Floor and sides of the square casing round a sintering furnace's hot zone, 20 a year, hold felt 456.8 mm square inside a vacuum vessel of 335 mm radius. Behind the casing's front edge, M8 felt bolts pass floor and sides centrally at 105 and 325 mm, a 16 mm gas nozzle the left side at 255 mm, and four 25 mm cups, which carry the hearth on bars below, the floor at 50 and 390 mm, 70 mm off centre; a back plate closes it at 485.4 mm, a roof 100 mm above the axis. Three fixed heater stems in 46 mm sleeves cross the right side at 96, 226 and 356 mm, 90 mm below the axis, while the hot casing grows by 0.82 % from fixings 27 mm ahead of the edge and 251 mm below the axis.

The stems stay put while the casing grows, so their holes decide the layout. They are 56 mm, 5 mm clear of the sleeves all round, and are cut up to 1.6 mm forward and 0.7 mm low, half the growth. Stem and hole are then in line at half heat, and the farthest one keeps 5 - 1.7 = 3.3 mm both cold and hot.

The floor has 27 mm holes for the cups, so the hearth's load goes to the bars and not into the sheet. That lets the casing be 2 mm thick. Its corners reach 324 mm from the axis and clear the vessel by 11 mm cold and 7 mm hot.

One 304 sheet, laser-cut and bent twice, makes floor and sides without a seam at the lower corners. It does not rust, which keeps the vacuum clean. The sides end 100 mm above the axis, where the roof is welded on, well clear of every side hole.

The model, in build123d:

```python
"""Casing trough."""

from build123d import *

SHEET = 2
BEND_R = 2
SWEEP_Y = 420
ZONE_Y = 160
ZONE_LENGTH = 430
ZONE_HALF = 165
FELT = 30
LINER = 3
FOIL = 0.4
INNER_HALF = ZONE_HALF + LINER                  # this and the next: the hot faces of inner and outer felt
OUTER_HALF = INNER_HALF + FELT + FOIL
CASING_HALF = OUTER_HALF + FELT                 # inside the sheet
CASING_OUT, CASING_SEAM = CASING_HALF + SHEET, 100
ZONE_END = ZONE_Y + ZONE_LENGTH
CASING_Y, CASING_END = ZONE_Y + 5, ZONE_END + 2 * FELT + FOIL
FELT_BOLT_Y = (270, 490)
HEARTH_POST_Y = (215, 555)
HEARTH_POST_U = 70
POST_CUP = (25, 10, 5)                          # diameter, height, floor: alumina parts each slim post from the steel, and 130 W pass
HEARTH_POSTS = [(u, y) for y in HEARTH_POST_Y for u in (-HEARTH_POST_U, HEARTH_POST_U)]
CROSS_BAR = (420, 40, 15)
RUNNER = (30, 6)
RUNNER_SCREW_Y = 138
LEDGE_V = -(CASING_OUT + CROSS_BAR[2] + RUNNER[1])
LOOP_Y = (245, 375, 505)
ROD_THREAD = 16
ROD_OFFSET = 16
FEED_V = -90
FEED_Y = [y + ROD_OFFSET for y in LOOP_Y]
GROWTH, PACKING = 0.0082, 5                     # the hot casing grows away from the runners' screws; soft felt round each stem's sleeve takes it up
FEED_HOLES = [(y - round(GROWTH * (y - RUNNER_SCREW_Y) / 2, 1), FEED_V - round(GROWTH * (FEED_V - LEDGE_V) / 2, 1)) for y in FEED_Y]  # y, v: in line with the stems at half heat
SWEEP_D = ROD_THREAD
SLEEVE_D = 46
CLEAR = {4: 4.5, 5: 5.5, 6: 6.6, 8: 9, 10: 11, 12: 13.5, 16: 17.5}
X = Vector(1, 0, 0)
Z = Vector(0, 0, 1)
CUT = Mode.SUBTRACT
STANDING = (Align.CENTER, Align.CENTER, Align.MIN)


def holes(d, places, along, depth):
    with Locations(*(Plane(origin=p, z_dir=along) for p in places)):
        Cylinder(d / 2, depth, align=STANDING, mode=CUT)


def outline(corners):
    """A closed polygon; a third number rounds that corner."""
    with BuildSketch(mode=Mode.PRIVATE) as sketch:
        Polygon(*(c[:2] for c in corners), align=None)
        for c in corners:
            if len(c) > 2:
                fillet(sketch.vertices().sort_by_distance((c[0], c[1], 0))[0], c[2])
    return sketch.sketch


def prism(sketch, plane, start, end, mode=Mode.ADD):
    """The sketch, laid on the plane and extruded between two heights over it."""
    extrude(plane.offset(start) * sketch, end - start, dir=plane.z_dir, mode=mode)


def folded(line, thick=SHEET, radius=BEND_R):
    """The section of bent sheet that lies to the left of a line of corners."""
    points = [Vector(*p) for p in line]
    ways = [(b - a).normalized() for a, b in zip(points, points[1:])]
    near, far = [], []
    for point, before, after in zip(points, ways[:1] + ways, ways + ways[-1:]):
        other = point + Z.cross(before + after) * (thick / (1 + before.dot(after)))
        turn = before.cross(after).Z
        radii = [(), ()] if abs(turn) < 1e-6 else [(radius + thick,), (radius,)][::1 if turn > 0 else -1]
        near.append((point.X, point.Y, *radii[0]))
        far.append((other.X, other.Y, *radii[1]))
    return outline(near + far[::-1])


length = CASING_END - CASING_Y
with BuildPart() as part:
    prism(folded([(-CASING_OUT, CASING_SEAM), (-CASING_OUT, -CASING_OUT), (CASING_OUT, -CASING_OUT), (CASING_OUT, CASING_SEAM)]), Plane.XZ, -length, 0)
    for way in (-X, X, -Z):
        holes(CLEAR[8], [(0, y - CASING_Y, 0) for y in FELT_BOLT_Y], way, CASING_OUT)
    holes(SLEEVE_D + 2 * PACKING, [(0, y - CASING_Y, v) for y, v in FEED_HOLES], X, CASING_OUT)
    holes(SWEEP_D + 0.5, [(0, SWEEP_Y - CASING_Y, 0)], -X, CASING_OUT)
    holes(POST_CUP[0] + 2, [(u, y - CASING_Y, 0) for u, y in HEARTH_POSTS], -Z, CASING_OUT)

result = part.part
```
